Removable corner guards cover the safety scanners of a driverless truck. Each guard meets a body wall at both ends, and each end needs a hidden joint that comes undone from outside. One part should serve all four joints.

Datum: the wall's edge, at mid-height of its two screw holes. The holes are for M8, 20 mm in from the edge and 92 mm apart. The wall is 12.7 mm thick at one end and 4.8 mm at the other; a packer makes the guard's inner face level with the wall's. The guard starts 6 mm beyond the edge. It reaches 69 mm below the datum and 72 mm above.

A knock can put 1.1 kN on one joint. Needed: 1,600 a year.

The joint is a flat strip behind both pieces, welded to the guard, or to its packer, and screwed to the wall. The screws go in from outside, so the thread has to be in the strip. That sets the plate: 9.53 mm of S235 gives an M8 screw more than its own diameter, and no loose nut can fall into the scanner's space.

Each strip is 62 × 126 mm. It laps the wall by 37 mm, which leaves 17 mm of plate behind the screws, and reaches 25 mm beyond the edge, so 19 mm lie behind the guard for the weld. The height keeps it inside the guard's outline.

The holes are off-centre across the width but symmetrical in height. The strip can therefore be turned over for left and right, and one laser-cut part fits every joint.

In bending it is hardly loaded: 1.1 kN on a 26 mm lever gives 17 MPa in the section through the screw holes.

CAD program (CadQuery, mm):

```python
"""Corner tab, drawn flat: x points to the guard and y up. The origin is the strip's middle; the wall's edge lies at x = 6."""

import cadquery as cq

T10 = 9.53
SEAM = 1
CORNER_SCREW_IN = 20
CORNER_SCREW_Z = (126, 218)
TAB_W, PACKER_W, TAB_H = 62, 24, 126

screws = [(TAB_W / 2 - PACKER_W - SEAM - CORNER_SCREW_IN, z - sum(CORNER_SCREW_Z) / 2) for z in CORNER_SCREW_Z]

tab = cq.Workplane("XY").rect(TAB_W, TAB_H).extrude(T10).edges("|Z").fillet(4)
holes = cq.Workplane("XY").pushPoints(screws).circle(8 / 2).extrude(T10)

result = tab.cut(holes)
```
